- Closes the top of a gripper's air cylinder, and guides and seals the piston rod.
- Datum: the body's stop face above the cover; all depths run down from it.
- Body: 24 H8 seat, 3.8 mm deep, then a 20° lead-in to the 25 mm bore. A 25 mm circlip holds the cover from below, its upper face 5.6 mm down. Air enters through the bore wall 8 mm down.
- Rod: hard chromed steel, 9.96 mm, 13 mm stroke. Its teeth, within the same diameter, come down to 7.8 mm and must not touch the guide or seal. Its foot is 8.96 mm.
- Piston: at the top of its stroke a 15.2 mm cup rises to 11.6 mm, and its rubbery stop ring must land on the cover 14.9 mm down, with up to 344 N.
- Side load from the rod: about 60 N.
- Air at 0.7 MPa from below; 1,500 covers a year.

The rod needs a guide and a seal, both below the reach of its teeth, and the piston's cup leaves room for them in a boss. I turn the cover from C360 brass, which machines cleanly and runs well on chrome. Guide, grooves and flange come from one chucking, so they share an axis.

The boss is 14.5 mm, 0.35 mm clear of the cup all round, and its end is the stop face. The guide is 10 H7 and 4 mm long; 60 N on 4 × 10 mm is 1.5 MPa. It ends 8.1 mm down, 0.3 mm short of the lowest tooth, and above it the bore opens to 11 mm.

A 10 × 1.5 O-ring sits below the guide. It goes on over the rod's thin foot and never meets a tooth. The flange is 5.4 mm high and 23.98 mm across, with a 21 × 1.5 O-ring in its side. Air and stop both push it up against the body, so the circlip only retains it.

The part in FreeCAD (millimetres):

```python
"""Seal cover, the boss's lower end at Z = 0 and Z up. The body's stop face, from which the brief's depths run down, is at Z = COVER_H, 14.9 mm.

COVER_SEAT_Z, PISTON_Z, BUMPER_Z and COVER_Z are heights above the base of the gripper's body."""

import math
import FreeCAD as App
import Part
from FreeCAD import Vector

LEAD_IN = 0.3  # chamfer on seats, shaft ends and spigots
RUN_OUT = 30  # slope into a relief, degrees to the axis
COVER_SEAT_D = 24
COVER_SEAT_Z = 41
RACK_HOLE_D = 11
ROD_GROOVE_D = 12.45
COVER_GROOVE_D = 21.6
SEAL_GROOVE_W = 2
PISTON_Z = 21  # fingers open
PILOT_H = 2
WEB_H = 1.7
CUP_FLOOR = WEB_H + PILOT_H
BUMPER_T = 1.5
BUMPER_SQUEEZE = 0.1  # under air, with the fingers level
BUMPER_Z = PISTON_Z + CUP_FLOOR
ROD = 10
COVER_D, COVER_FLANGE_H = COVER_SEAT_D - 0.02, 5.4
COVER_BOSS_D = 14.5
COVER_Z = BUMPER_Z + BUMPER_T - BUMPER_SQUEEZE
COVER_H = COVER_SEAT_Z - COVER_Z
COVER_GROOVE_Z = COVER_H - SEAL_GROOVE_W - 0.9
COVER_LIP_D, ROD_GROOVE_Z = ROD + 0.2, 0.8
GUIDE_Z, GUIDE_H = ROD_GROOVE_Z + SEAL_GROOVE_W, 4


def taper(d, other_d, angle):
    """Length of the cone between two diameters."""
    return abs(d - other_d) / 2 / math.tan(math.radians(angle))


def turned(outline):
    """Revolves an outline of (diameter, z) points, closed along the axis."""
    points = [Vector(0, 0, outline[0][1])]
    points += [Vector(d / 2, 0, z) for d, z in outline]
    points += [Vector(0, 0, outline[-1][1]), points[0]]
    section = Part.Face(Part.makePolygon(points))
    return section.revolve(Vector(0, 0, 0), Vector(0, 0, 1), 360)


COVER_OUTLINE = [
    (COVER_BOSS_D - 2 * LEAD_IN, 0),
    (COVER_BOSS_D, LEAD_IN),
    (COVER_BOSS_D, COVER_H - COVER_FLANGE_H),
    (COVER_D, COVER_H - COVER_FLANGE_H),
    (COVER_D, COVER_GROOVE_Z),
    (COVER_GROOVE_D, COVER_GROOVE_Z),
    (COVER_GROOVE_D, COVER_GROOVE_Z + SEAL_GROOVE_W),
    (COVER_D, COVER_GROOVE_Z + SEAL_GROOVE_W),
    (COVER_D, COVER_H - LEAD_IN),
    (COVER_D - 2 * LEAD_IN, COVER_H),
]

COVER_BORE_OUTLINE = [
    (COVER_LIP_D + 2 * LEAD_IN, 0),
    (COVER_LIP_D, LEAD_IN),
    (COVER_LIP_D, ROD_GROOVE_Z),
    (ROD_GROOVE_D, ROD_GROOVE_Z),
    (ROD_GROOVE_D, GUIDE_Z),
    (ROD, GUIDE_Z),
    (ROD, GUIDE_Z + GUIDE_H),
    (RACK_HOLE_D, GUIDE_Z + GUIDE_H + taper(RACK_HOLE_D, ROD, RUN_OUT)),
    (RACK_HOLE_D, COVER_H - LEAD_IN),
    (RACK_HOLE_D + 2 * LEAD_IN, COVER_H),
]

cover = turned(COVER_OUTLINE).cut(turned(COVER_BORE_OUTLINE))

result = cover
Part.show(result)
```
